When four drives are plugged at once, the middle of the circuit board behind them is pushed back with about 100 N and needs a support. The board is 2.4 mm thick, its front at y = 160 from the cage's mouth; it has an opening from x = -17.9 to 0.7 and z = 10.2 to 45.8, and is lowered 9 mm into place from behind. Between the carriers, 7 mm is free about x = 0, or 15 mm within 4 mm of floor and roof, and air must pass. The floor offers a seat at z = 3 and the roof one at z = 109, each with a 2.6 mm hole at y = 134. Behind them stand tabs 4.5 mm wide, fronts at y = 143.2, up to z = 8.5 and down to z = 103. One per cage, 20,000 a year.

The support has to come from floor and roof through a 7 mm gap, so it is an upright channel, 6.6 mm wide and 106 high, in 1 mm galvanised steel. Twelve vents in its web let the air through. Each end has a riveted tongue, forked round the tab, which also stops the post sliding back.

One leg runs on behind as a flat hook, cut with the blank, that passes through the board's opening. Its throat is 2.7 mm wide, with 0.1 mm behind the board for the play of the rivets. The throat's floor lies 1 mm below the opening's upper edge, so the post carries none of the board's weight.

The nose takes the push. With 100 N at its highest contact, 9 mm above the middle of the 6 x 1 mm section under the throat, the stress is 900/6 + 100/6 = 167 MPa, below a yield of about 220.

CAD program (FreeCAD, mm):

```python
"""Rear post. The origin is the middle of its front edge, at the foot's underside: y = 125.1 from the cage's mouth and z = 3 above the floor."""

import FreeCAD as App
import Part
from FreeCAD import Vector

T, R = 1, 1  # thickness, inside radius
MID, BEND, RELIEF = T / 2, R + T, 1.5
SIDES = (-1, 1)
DEPTH = 160  # to the board
ROOF = 109.5  # underside of the top plate
BRIDGE_Y = 10
FOOT_BRIDGE_H = 3
HEAD_BRIDGE_H = 2.5
POST_Y = 134  # rivets of the rear post
KEY_Y = 9.2
THROAT_Z, NOSE_H, NOSE_W, NOSE_LEAD = 6, 8, 5.5, 2  # the board drops into the hook's throat
HOOK_PLAY = 0.3  # throat's width less the board's thickness: 0.2 in front of the board, 0.1 behind
DIVIDER_Y, DIVIDER_W = 1.1, 6.6
DIVIDER_D = 20
DIVIDER_Z = FOOT_BRIDGE_H - 2 * T  # only for the channel's length; the post's foot stands on the seat at z = 3
DIVIDER_L = ROOF - HEAD_BRIDGE_H - DIVIDER_Z
LEG_END = 2.5
FOOT_W, FOOT_Y, FOOT_HOLE_Y, FORK_Y = 7.6, 3, BRIDGE_Y - DIVIDER_Y, BRIDGE_Y - DIVIDER_Y + KEY_Y - 0.2
DIVIDER_VENT_W, DIVIDER_VENT_H = DIVIDER_W - 2 * T, 4  # the vents end halfway round the bends
VENT_ZS = [11.3 + 8 * i for i in range(12)]
BOARD_T = 2.4  # six layers
WINDOW_Y, WINDOW_H = 28, 35.6
POST_FRONT = POST_Y - FOOT_HOLE_Y
POST_HOOK_X, POST_HOOK_Z, POST_HOOK_H = -DIVIDER_W / 2, WINDOW_Y + WINDOW_H / 2 - R - THROAT_Z, 19
POST_HOOK_PLAY = 0.1  # behind the board, for the play of the post's rivets
RIVET_HOLE = 2.6

X, Y, Z = Vector(1, 0, 0), Vector(0, 1, 0), Vector(0, 0, 1)


def edges_along(shape, axis):
    """The shape's edges that run parallel to the axis."""
    return [e for e in shape.Edges if abs(e.tangentAt(e.FirstParameter).dot(axis)) > 0.999]


def throat(x, y, z, h):
    """What is cut from a hook's blade, h high, to seat the board whose face is at y."""
    end = BOARD_T + NOSE_W
    outline = [
        (-HOOK_PLAY, h),
        (-HOOK_PLAY, 0),
        (BOARD_T, 0),
        (BOARD_T, NOSE_H - NOSE_LEAD),
        (BOARD_T + NOSE_LEAD, NOSE_H),
        (end, NOSE_H),
        (end, h),
        (-HOOK_PLAY, h),
    ]
    points = [Vector(x, y + u, z + THROAT_Z + v) for u, v in outline]
    solid = Part.Face(Part.makePolygon(points)).extrude(X * T)
    bottom = [e for e in edges_along(solid, X) if e.CenterOfMass.z < z + THROAT_Z + MID]
    return solid.makeFillet(R, bottom)


def round_block(inset):
    """Half the channel's envelope, drawn in by inset, with all but its back and top edges rounded."""
    block = Part.makeBox(
        DIVIDER_W - 2 * inset,
        DIVIDER_D - inset,
        DIVIDER_L / 2 - inset,
        Vector(-DIVIDER_W / 2 + inset, inset, inset),
    )
    edges = [
        e for e in block.Edges
        if e.CenterOfMass.y < DIVIDER_D - MID and e.CenterOfMass.z < DIVIDER_L / 2 - MID
    ]
    return block.makeFillet(BEND - inset, edges)


def make_divider():
    # Half a channel, its end drawn round so that the whole section carries a push
    half = round_block(0).cut(round_block(T))

    # parts the legs from the foot
    for side in SIDES:
        gap = Part.makeBox(
            2 * BEND, 2 * DIVIDER_D, 2 * LEG_END,
            Vector(side * DIVIDER_W / 2 - BEND, BEND, -LEG_END),
        )
        half = half.cut(gap.makeFillet(MID, edges_along(gap, X)))

    # riveted foot, forked round its key
    foot = Part.makeBox(FOOT_W, DIVIDER_D - FOOT_Y, T, Vector(-FOOT_W / 2, FOOT_Y, 0))
    foot = foot.makeFillet(MID, edges_along(foot, Z))
    fork = Part.makeBox(DIVIDER_W - 2 * T, DIVIDER_D - FORK_Y, T, Vector(-DIVIDER_W / 2 + T, FORK_Y, 0))
    rivet_hole = Part.makeCylinder(RIVET_HOLE / 2, 3 * T, Vector(0, FOOT_HOLE_Y, -1.5 * T))
    half = half.fuse(foot).cut(fork).cut(rivet_hole).removeSplitter()

    vents = [
        Part.makeBox(
            DIVIDER_VENT_W, 2 * BEND, DIVIDER_VENT_H,
            Vector(-DIVIDER_VENT_W / 2, -BEND, z - DIVIDER_VENT_H / 2),
        )
        for z in VENT_ZS
    ]
    whole = half.fuse(half.mirror(Vector(0, 0, DIVIDER_L / 2), Z)).removeSplitter()
    return whole.cut(vents)


face, z = DEPTH + POST_HOOK_PLAY - POST_FRONT, POST_HOOK_Z - FOOT_BRIDGE_H
channel = make_divider()
hook_end = face + BOARD_T + NOSE_W
hook = Part.makeBox(T, hook_end - DIVIDER_D, POST_HOOK_H, Vector(POST_HOOK_X, DIVIDER_D, z))
hook = hook.cut(throat(POST_HOOK_X, face, z, POST_HOOK_H))
hook = hook.makeFillet(RELIEF, [e for e in edges_along(hook, X) if e.CenterOfMass.y > hook_end - MID])

result = channel.fuse(hook).removeSplitter()
Part.show(result)
```
